This is the second arm of a SCARA robot. It carries the elbow motor and the drives of a lifting and turning shaft. Datum: elbow axis and reducer face, x forward, z up.

- Reducer below: 70 mm ring, 3 mm register, sixteen M3 on 62 mm.
- Elbow motor at z 20: 60 mm square, 50 mm pilot, four M5 on 70 mm.
- Shaft axis at x 275. Spline nut from below: 72 x 6 mm flange, outer face at z 7, 56 mm body, six M4 on 64 mm. Screw nut housing seated at z 44.
- Three drive plates, 46 x 102 mm, at x 62, 121 and 173, seated at z 59; pulleys hang to z 17.
- Stop at x 134: M8, 14 mm spigot.
- Screws from above: drive plates, four M4 each, 12 mm before and behind the plate's middle, y ±45; screw nut housing, M4 at x 253.5, y ±42 and x 313.5, y ±18; arm cover, M4 at x -26 and 239, y ±44; cable bracket, M4 at x -3 and 29, y ±47.5; earth, M4 at x -43, y 22.
- Underside: nut cover, four M3 on 80 mm round the shaft; three 9 mm drain hoses at x 203, y ±6 and x 92, y -31; accessories, eight M4 at x 132, 152, 204 and 224, y ±40.
- The first link sweeps below z -3.
- Load at the shaft: 400 N in work, 9 kN in a rare drop.
- Coolant mist; 500 a year.

Pulleys and belts need a long room under the drive plates, so the arm is a tray: 8 mm floor, 8 mm walls and two 9 mm shelves with a 76 mm opening between them. The plates rest on the shelves. The nose stays thick, because both nuts are held there.

Sand cast A356, heat-treated to T6 before it is milled, gives this shape with one core. From solid, most of an 8.9 kg block would become chips, and 500 a year do not pay for a die.

The elbow's register and motor pilot lie on one axis, and the motor's seat is milled into a raised pad, 20 mm from the reducer's face. The underside lies at z 7, 10 mm above the link.

In a drop, 9 kN × 275 mm is 2,475 N m. Floor, walls and shelves have a section modulus of about 22,000 mm³, so the stress is near 110 MPa, an estimate that treats the blow as static. Work at 400 N gives 5 MPa. A356 yields at 165 MPa in T6, so the casting holds; as cast it yields near 85 MPa and would not.

The reducer's screws do not hold by the same estimate. 4 × 2,475 N m / (16 × 62 mm) is 10 kN on the worst M3, and one of class 12.9 breaks near 6 kN. The designer of the shaft's end stop is therefore asked for one that passes no more than 3 kN: that is 3.3 kN a screw, under the proof load of 4.9 kN. Eight disc springs of 40 x 20.4 x 1.5 mm (DIN 2093, series B), in series under the collar at the shaft's top, take the 10 J of a falling payload in 6.9 mm, at 2.6 kN. They stand 21 mm high, so the shaft must be as much longer to keep its stroke. The arm's shape stays as it is, and the casting keeps its strength for 9 kN; but the screws hold a drop only with this stop, and the robot must not lift a payload without it.

The model, in FreeCAD:

```python
"""Outer arm. Heights count from the robot's table: the reducer's face, z 0 in the brief, lies at z 228 here."""

import math
import FreeCAD as App
import Part
from FreeCAD import Vector

LINK_2 = 275
PITCH = {3: 0.5, 4: 0.7, 5: 0.8, 6: 1.0, 8: 1.25}
CLEAR = {3: 3.4, 4: 4.5, 5: 5.5, 6: 6.6, 8: 9}
COUNTERBORE = {3: 6.5, 4: 8, 5: 10}
DRILL_POINT = 140
LEAD_IN = 0.5
EDGE_BREAK = 0.4  # on the castings' cut edges that a hand meets
DRAFT = 1.0


def circle_of(d, count, start=0.0, x=0.0):
    """Places spaced evenly on a circle about (x, 0)."""
    turns = [math.radians(start + 360 * k / count) for k in range(count)]
    return [(x + d / 2 * math.cos(t), d / 2 * math.sin(t)) for t in turns]


def both_sides(*places):
    return [(x, side * y) for x, y in places for side in (1, -1)]


GEAR_20 = dict(d=90, height=29, ring_d=70, ring_h=9, cup_d=50, race_d=73, screw=3, ring_circle=62, out_circle=84, ring_seal=53, out_seal=74)
REGISTER = 3
SEAL_DEPTH = 1.15
MOTOR_TO_GEAR = 20
GEAR_SCREW_SINK = 6
MOTOR_SEAL_D, PILOT_LEAD = 53.8, 0.3  # recess for an O-ring 50 x 1.5 round the motor's pilot


def ring_screws(gear):
    return circle_of(gear["ring_circle"], 16, 11.25)


SERVO_60 = dict(side=60, flange=7, body=62, encoder=23, pilot=50, pilot_h=3, circle=70, screw=5, shaft=14, shaft_l=30, rotor=30, plug=14)
MOTOR_THREAD = 11


def motor_screws(servo, x=0.0):
    return circle_of(servo["circle"], 4, 45, x)


ELBOW_SEAT_Z = 199
ELBOW_GEAR_Z = ELBOW_SEAT_Z + GEAR_20["height"]
ARM_Z0, ARM_Z1, ARM_EDGE = 235, 287, 2.5
TAIL_R, NOSE_R, NOSE_X, FLANK_R = 64, 49, 282, 1200
ARM_WALL, ARM_FLOOR, ARM_FILLET, SHELF, MOUTH_HALF, MOUTH_BACK, MOUTH_CORNER = 8, 8, 3, 9, 38, 36, 14
BULKHEAD_X, NOSE_FLOOR_Z = 233, 247
ELBOW_BOSS_D, ELBOW_PAD_D, ELBOW_PAD_H = 82, 90, 2
ELBOW_MOTOR_Z = ELBOW_GEAR_Z + MOTOR_TO_GEAR
MOTOR_SEAT, MOTOR_SEAT_CORNER = 63, 8
ELBOW_STOP_X = 134
STOP_BOSS_D = 30
STOP_BOSS_H = 6
STOP_RISE = 5
STOP_SPIGOT_D = 14
DRAIN_D, DRAINS = 9, [*both_sides((203, 6)), (92, -31)]  # three drain hoses leave through the floor
ARM_EARTH = (-43, 22)
TOOL_PADS, TOOL_PAD_PITCH, TOOL_PAD_W, TOOL_PAD_H, TOOL_THREAD = both_sides((142, 40), (214, 40)), 20, 19, 5, 8  # accessory face, eight M4
TOOL_HOLES = [(x + side * TOOL_PAD_PITCH / 2, y) for x, y in TOOL_PADS for side in (1, -1)]
FRONT_FLUTE = (239, 44)
REAR_FLUTE = (-26, 44)
NUT_D = 56
NUT_FLANGE_D = 72
NUT_FLANGE_H = 6
NUT_CIRCLE = 64
NUT_SCREWS = circle_of(NUT_CIRCLE, 6, 15)
SKIRT_SCREWS = circle_of(80, 4)
SKIRT_THREAD = 7.5
HOUSING_Z0 = 272
HOUSING_BACK = 28
HOUSING_INSET = 8
HOUSING_CORNER = 4.5
HOUSING_THREAD = 10
HOUSING_SCREWS = both_sides((38.5, 18), (-21.5, 42))
LIFT_MOTOR_X, COUNTER_X, ROLL_MOTOR_X = 173.4, 62.1, 121.3  # centres for belts of 339, 564 and 240 mm
PLATE_SLOTS = both_sides((12, 45), (-12, 45))
PLATE_XS = (LIFT_MOTOR_X, COUNTER_X, ROLL_MOTOR_X)
PLATE_SCREWS = [(at + x, y) for at in PLATE_XS for x, y in PLATE_SLOTS]
LEG_X = 13
LEG_SCREW_XS = (-16, 16)
LEG_SCREW_Y = 47.5
BRACKET_SCREWS = both_sides(*[(LEG_X + x, LEG_SCREW_Y) for x in LEG_SCREW_XS])


def bores(places, d, z0, z1):
    """Upright cylinders from z0 to z1."""
    return [Part.makeCylinder(d / 2, z1 - z0, Vector(x, y, z0)) for x, y in places]


def turned(corners):
    """A solid of revolution about Z from (diameter, z) corners."""
    points = [Vector(d / 2, 0, z) for d, z in corners]
    section = Part.Face(Part.makePolygon(points + points[:1]))
    return section.revolve(Vector(0, 0, 0), Vector(0, 0, 1), 360)


def placed(shape, places):
    return [shape.translated(Vector(x, y, 0)) for x, y in places]


def pilot_depth(size, depth):
    """The tap drill's full diameter goes three pitches past the thread."""
    return depth + 3 * PITCH[size]


def point_of(d):
    return d / 2 / math.tan(math.radians(DRILL_POINT / 2))


def tapped(places, size, z, depth, way=-1):
    """Blind threads that enter at z and run down (-1) or up (1)."""
    core, end = size - PITCH[size], pilot_depth(size, depth)
    hole = turned([(d, z + way * h) for d, h in [(0, 0), (size, 0), (size, depth), (core, depth), (core, end), (0, end + point_of(core))]])
    return placed(hole, places)


def seat(place, d, z, floor, lead=LEAD_IN):
    """A bored seat that opens at z with a lead-in."""
    way = math.copysign(1, floor - z)
    hole = turned([(0, z - way), (d + 2 * lead, z - way), (d + 2 * lead, z), (d, z + way * lead), (d, floor), (0, floor)])
    return placed(hole, [place])


def break_mouths(places, d, z, way=-1, angle=90):
    """Breaks the edge of holes that enter at z and run down (-1) or up (1)."""
    depth = way * EDGE_BREAK / slope(angle / 2)
    sink = turned([(0, z - depth), (d + 4 * EDGE_BREAK, z - depth), (d, z + depth), (0, z + depth)])
    return placed(sink, places)


def slope(degrees):
    return math.tan(math.radians(degrees))


def edges_at(shape, z):
    return [e for e in shape.Edges if abs(e.CenterOfMass.z - z) < 1e-4]


def arm_outline(inset=0.0, z=0.0):
    """Tail and nose, joined by two long tangent arcs."""
    x = ((FLANK_R - TAIL_R) ** 2 - (FLANK_R - NOSE_R) ** 2 + NOSE_X**2) / (2 * NOSE_X)
    centre = Vector(x, -math.sqrt((FLANK_R - TAIL_R) ** 2 - x**2), z)
    tail, middle, nose = [centre + (Vector(at, 0, z) - centre).normalize() * (FLANK_R - inset) for at in (0, NOSE_X / 2, NOSE_X)]
    tail_2, middle_2, nose_2 = [Vector(p.x, -p.y, z) for p in (tail, middle, nose)]
    arcs = [
        Part.Arc(tail, Vector(inset - TAIL_R, 0, z), tail_2),
        Part.Arc(tail_2, middle_2, nose_2),
        Part.Arc(nose_2, Vector(NOSE_X + NOSE_R - inset, 0, z), nose),
        Part.Arc(nose, middle, tail),
    ]
    return Part.Wire([arc.toShape() for arc in arcs])


def mouth_outline(z):
    """The opening between the two shelves that carry the motor plates."""
    back, half, r = -MOUTH_BACK, MOUTH_HALF, MOUTH_CORNER
    near = r * (1 - math.sqrt(0.5))
    curves = [
        Part.LineSegment(Vector(back + r, -half, z), Vector(LINK_2, -half, z)),
        Part.Arc(Vector(LINK_2, -half, z), Vector(LINK_2 + half, 0, z), Vector(LINK_2, half, z)),
        Part.LineSegment(Vector(LINK_2, half, z), Vector(back + r, half, z)),
        Part.Arc(Vector(back + r, half, z), Vector(back + near, half - near, z), Vector(back, half - r, z)),
        Part.LineSegment(Vector(back, half - r, z), Vector(back, r - half, z)),
        Part.Arc(Vector(back, r - half, z), Vector(back + near, near - half, z), Vector(back + r, -half, z)),
    ]
    return Part.Wire([curve.toShape() for curve in curves])


def slot_outline(x, y, z, pitch, width):
    x0, x1, r = x - pitch / 2, x + pitch / 2, width / 2
    curves = [
        Part.LineSegment(Vector(x0, y - r, z), Vector(x1, y - r, z)),
        Part.Arc(Vector(x1, y - r, z), Vector(x1 + r, y, z), Vector(x1, y + r, z)),
        Part.LineSegment(Vector(x1, y + r, z), Vector(x0, y + r, z)),
        Part.Arc(Vector(x0, y + r, z), Vector(x0 - r, y, z), Vector(x0, y - r, z)),
    ]
    return Part.Wire([curve.toShape() for curve in curves])


def housing_pocket():
    """The pocket in the nose for the screw nut housing's foot."""
    height, back = ARM_Z1 - HOUSING_Z0, LINK_2 - HOUSING_BACK
    pocket = Part.Face(arm_outline(HOUSING_INSET, HOUSING_Z0)).extrude(Vector(0, 0, height))
    pocket = pocket.common(Part.makeBox(100, 200, 100, Vector(back, -100, HOUSING_Z0 - 10)))
    corners = [e for e in edges_at(pocket, HOUSING_Z0 + height / 2) if abs(e.CenterOfMass.x - back) < 1e-4]
    return pocket.makeFillet(HOUSING_CORNER, corners)


def arm_skin():
    top = arm_outline((ARM_Z1 - ARM_Z0) * slope(DRAFT), ARM_Z1)
    skin = Part.makeLoft([arm_outline(z=ARM_Z0), top], True, True)
    skin = skin.makeFillet(ARM_EDGE, edges_at(skin, ARM_Z1))
    for x, d, z in ((0, ELBOW_BOSS_D, ELBOW_GEAR_Z - REGISTER), (ELBOW_STOP_X, STOP_BOSS_D, ARM_Z0 - STOP_BOSS_H)):
        boss = Part.makeCone(d / 2, d / 2 + (ARM_Z0 - z) * slope(3 * DRAFT), ARM_Z0 - z, Vector(x, 0, z))
        skin = skin.fuse(boss).removeSplitter()
    # the bosses' roots are the full circles on the underside
    return skin.makeFillet(ARM_EDGE, [e for e in edges_at(skin, ARM_Z0) if len(e.Vertexes) == 1])


def arm_room():
    """What the core leaves free."""
    floor, ceiling = ARM_Z0 + ARM_FLOOR, ARM_Z1 - SHELF
    top = arm_outline(ARM_WALL + (ceiling - floor) * slope(DRAFT), ceiling)
    room = Part.makeLoft([arm_outline(ARM_WALL, floor), top], True, True)
    room = room.cut(Part.makeBox(200, 200, 100, Vector(BULKHEAD_X, -100, floor - 10)))
    room = room.cut(bores([(0, 0)], ELBOW_PAD_D, floor, ELBOW_MOTOR_Z + ELBOW_PAD_H))
    rims = [
        e for e in room.Edges
        if abs(e.CenterOfMass.z - floor) < 1e-4 or abs(e.CenterOfMass.z - ceiling) < 1e-4 or abs(e.CenterOfMass.x - BULKHEAD_X) < 1e-4
    ]
    room = room.makeFillet(ARM_FILLET, rims)

    mouth = Part.Face(mouth_outline(NOSE_FLOOR_Z)).extrude(Vector(0, 0, ARM_Z1 - NOSE_FLOOR_Z))
    mouth = mouth.makeFillet(ARM_FILLET, edges_at(mouth, NOSE_FLOOR_Z))
    # the elbow motor's pad stands above the mouth's floor, and its seat is milled into it
    mouth = mouth.cut(bores([(0, 0)], ELBOW_PAD_D, NOSE_FLOOR_Z, ELBOW_MOTOR_Z + ELBOW_PAD_H))
    room = room.fuse(mouth).removeSplitter()

    top_w = TOOL_PAD_W - 2 * TOOL_PAD_H * slope(40)
    for x, y in TOOL_PADS:
        foot = slot_outline(x, y, floor, TOOL_PAD_PITCH, TOOL_PAD_W)
        head = slot_outline(x, y, floor + TOOL_PAD_H, TOOL_PAD_PITCH, top_w)
        room = room.cut(Part.makeLoft([foot, head], True, True))
    return room.cut(Part.makeCone(STOP_BOSS_D / 2, STOP_BOSS_D / 2 - STOP_RISE, STOP_RISE, Vector(ELBOW_STOP_X, 0, floor)))


def at_quill(places):
    return [(LINK_2 + x, y) for x, y in places]


quill = (LINK_2, 0)
arm = arm_skin()
boss_rims = [e for z in (ELBOW_GEAR_Z - REGISTER, ARM_Z0 - STOP_BOSS_H) for e in edges_at(arm, z)]
arm = arm.makeChamfer(EDGE_BREAK, boss_rims)
arm = arm.cut(arm_room())

# elbow: gear below, motor above, on one bore
arm = arm.cut(seat((0, 0), GEAR_20["ring_d"], ELBOW_GEAR_Z - REGISTER, ELBOW_GEAR_Z))
motor_seat = Part.makeBox(MOTOR_SEAT, MOTOR_SEAT, ELBOW_PAD_H, Vector(-MOTOR_SEAT / 2, -MOTOR_SEAT / 2, ELBOW_MOTOR_Z))
motor_seat = motor_seat.makeFillet(MOTOR_SEAT_CORNER, edges_at(motor_seat, ELBOW_MOTOR_Z + ELBOW_PAD_H / 2))
arm = arm.cut(motor_seat)
arm = arm.cut(bores([(0, 0)], MOTOR_SEAL_D, ELBOW_MOTOR_Z - SEAL_DEPTH, ELBOW_MOTOR_Z))
arm = arm.cut(seat((0, 0), SERVO_60["pilot"], ELBOW_MOTOR_Z - SEAL_DEPTH, ELBOW_GEAR_Z, PILOT_LEAD))
arm = arm.cut(bores(ring_screws(GEAR_20), CLEAR[3], ELBOW_GEAR_Z, ELBOW_MOTOR_Z))
arm = arm.cut(bores(ring_screws(GEAR_20), COUNTERBORE[3], ELBOW_MOTOR_Z - GEAR_SCREW_SINK, ELBOW_MOTOR_Z + ELBOW_PAD_H))
arm = arm.cut(tapped(motor_screws(SERVO_60), 5, ELBOW_MOTOR_Z, MOTOR_THREAD))

# nose: spline nut from below, screw nut housing from above
arm = arm.cut(bores([quill], NUT_FLANGE_D + 1, ARM_Z0, ARM_Z0 + NUT_FLANGE_H))
arm = arm.cut(seat(quill, NUT_D, ARM_Z0 + NUT_FLANGE_H, NOSE_FLOOR_Z))
arm = arm.cut(bores(at_quill(NUT_SCREWS), 4, ARM_Z0, NOSE_FLOOR_Z))
arm = arm.cut(tapped(at_quill(SKIRT_SCREWS), 3, ARM_Z0, SKIRT_THREAD, 1))
arm = arm.cut(housing_pocket())
arm = arm.cut(tapped(at_quill(HOUSING_SCREWS), 4, HOUSING_Z0, HOUSING_THREAD))

# shelves: motor plates, cable bracket, cover, earth
arm = arm.cut(bores([*PLATE_SCREWS, *BRACKET_SCREWS, *both_sides(REAR_FLUTE), ARM_EARTH], 4, ARM_Z1 - SHELF - 2, ARM_Z1))
arm = arm.cut(tapped(both_sides(FRONT_FLUTE), 4, ARM_Z1, SHELF))

# underside: drains, elbow stop and accessory holes
arm = arm.cut(bores(DRAINS, DRAIN_D, ARM_Z0, ARM_Z0 + ARM_FLOOR))
arm = arm.cut(bores([(ELBOW_STOP_X, 0)], 8, ARM_Z0 - STOP_BOSS_H, ARM_Z0 + ARM_FLOOR + STOP_RISE))
arm = arm.cut(seat((ELBOW_STOP_X, 0), STOP_SPIGOT_D, ARM_Z0 - STOP_BOSS_H, ARM_Z0 - STOP_BOSS_H + REGISTER + 0.5))
arm = arm.cut(tapped(TOOL_HOLES, 4, ARM_Z0, TOOL_THREAD, 1))
arm = arm.cut(break_mouths(DRAINS, DRAIN_D, ARM_Z0, 1))
arm = arm.cut(break_mouths(TOOL_HOLES, 4, ARM_Z0, 1))

result = arm.removeSplitter()
Part.show(result)
```
